- Carries one tote in a robot's tower. The tote is drawn out to the front and pushed back by machine.
- Datum: x forward from the tower's front face, y from the centre, z 0 under the tote.
- Tote: 600 across y, 400 along x, up to 30 kg. It stands at x -414 to -14, with its base at x -394 to -34.
- Tower posts: inner faces at y ±335, M6 threads at x -396 and -94, z 70, with 25 mm spacers in front of them.
- A 3 mm edge strip, 30 deep, is welded against the floor's front edge at x -40, with its top at z 0.
- Two ramped stops, screwed to this strip at y ±245, rise 3 mm above the floor at x -24. They keep the tote on the shelf, and the machine lifts it over them.
- Carriage plates pass up and down at y ±323, from x -64 forward.
- Returning totes may be some millimetres off line.
- Indoors; 600 a year.

A tray folded from one 3 mm sheet of 5052 gives floor, side guides and fixing faces without a tool, which suits 600 a year. The alloy takes the bends without cracking.

The side walls' outer faces are at y ±310, against the spacers. Inside, that leaves the tote 7 mm on each side. They stand 125 high, so the M6 screws at z 70 pass through solid sheet. Button heads would stand 3.3 mm inside the walls and leave the tote only 3.7 mm there, so one that returns further off line would catch on them. The four holes are therefore countersunk from inside, 90 degrees to 13.4 mm, and M6 x 35 countersunk screws lie flush in them. These heads are 3.7 mm deep and reach 0.7 mm through the sheet, so the spacers' designer is asked to chamfer their bores to 8 mm at both ends.

At the back a lip 30 high stops the tote, with 7 mm to spare. The front has no lip, so that the tote can leave; the stops on the edge strip hold it, 10 mm ahead of its base. Lip and edge strip also act as beams: 300 N spread over 620 mm gives 23 N·m, or about 23 MPa even if the floor gave no help.

The walls' front ends flare out by 15 degrees over 30 mm to catch a tote that returns off line. Their tips reach y 318, 5 mm clear of the passing plates.

CAD program (CadQuery, mm):

```python
"""Shelf. The totes stand on z = 0."""

import math
import cadquery as cq

CLEAR = {2: 2.4, 2.5: 2.9, 3: 3.4, 4: 4.5, 5: 5.5, 6: 6.6, 8: 9, 10: 11, 12: 13.5}  # ISO 273 clearance holes
SHEET_T = 3  # thickness of the sheet
BEND_R = {2: 2, 3: 4}  # inside radius, by thickness
SHELF_X0, SHELF_X1, SHELF_HALF, SHELF_WALL, SHELF_LIP = -424, -40, 310, 125, 30
FLARE_X, FLARE_L, FLARE_ANGLE, FLARE_Z = -58, 30, 15, 12  # the walls' front ends lead the tote in
SHELF_SCREWS_X, SHELF_SCREW_Z = (-396, -94), 70


def polar(r, angle, x=0, y=0):
    return x + r * math.cos(math.radians(angle)), y + r * math.sin(math.radians(angle))


t, relief, wall_end = SHEET_T, 3 * SHEET_T, FLARE_X - 4
r_in, r_out = BEND_R[t], BEND_R[t] + t

# floor and side walls
walls = (
    cq.Workplane("YZ", origin=(SHELF_X0 + relief, 0, 0))
    .moveTo(-SHELF_HALF, SHELF_WALL)
    .lineTo(-SHELF_HALF, r_in)
    .tangentArcPoint((r_out, -r_out))
    .lineTo(SHELF_HALF - r_out, -t)
    .tangentArcPoint((r_out, r_out))
    .lineTo(SHELF_HALF, SHELF_WALL)
    .lineTo(SHELF_HALF - t, SHELF_WALL)
    .lineTo(SHELF_HALF - t, r_in)
    .tangentArcPoint((-r_in, -r_in))
    .lineTo(-SHELF_HALF + r_out, 0)
    .tangentArcPoint((-r_in, r_in))
    .lineTo(-SHELF_HALF + t, SHELF_WALL)
    .close()
    .extrude(wall_end - SHELF_X0 - relief)
)

# floor and rear lip
lip = (
    cq.Workplane("XZ")
    .moveTo(SHELF_X0, SHELF_LIP)
    .lineTo(SHELF_X0, r_in)
    .tangentArcPoint((r_out, -r_out))
    .lineTo(SHELF_X1, -t)
    .lineTo(SHELF_X1, 0)
    .lineTo(SHELF_X0 + r_out, 0)
    .tangentArcPoint((-r_in, r_in))
    .lineTo(SHELF_X0 + t, SHELF_LIP)
    .close()
    .extrude(SHELF_HALF - relief, both=True)
)

# flared front end of a wall
tip = polar(FLARE_L, FLARE_ANGLE, FLARE_X, SHELF_HALF)
outer_bend = (FLARE_X, SHELF_HALF)
inner_bend = (FLARE_X + t * math.tan(math.radians(FLARE_ANGLE / 2)), SHELF_HALF - t)
flare_mid = (FLARE_Z + SHELF_WALL) / 2
flare = (
    cq.Workplane("XY", origin=(0, 0, FLARE_Z))
    .polyline([
        tip,
        outer_bend,
        (wall_end, SHELF_HALF),
        (wall_end, SHELF_HALF - t),
        inner_bend,
        polar(t, FLARE_ANGLE - 90, *tip),
    ])
    .close()
    .extrude(SHELF_WALL - FLARE_Z)
    .edges("|Z").edges(cq.selectors.NearestToPointSelector((*outer_bend, flare_mid))).fillet(r_in)
    .edges("|Z").edges(cq.selectors.NearestToPointSelector((*inner_bend, flare_mid))).fillet(r_out)
)

shelf = walls.union(lip).union(flare).union(flare.mirror("XZ"))

# ISO 10642 heads lie flush with the walls
for s in (-1, 1):  # from inside, so that the tote can't catch on the heads; they reach into the spacers' chamfers
    inside = cq.Plane(origin=(0, s * (SHELF_HALF - t), 0), xDir=(1, 0, 0), normal=(0, -s, 0))
    shelf = (
        shelf.copyWorkplane(cq.Workplane(inside))
        .pushPoints([(x, s * SHELF_SCREW_Z) for x in SHELF_SCREWS_X])
        .cskHole(CLEAR[6], 2 * 1.12 * 6, 90)
    )

result = shelf
```
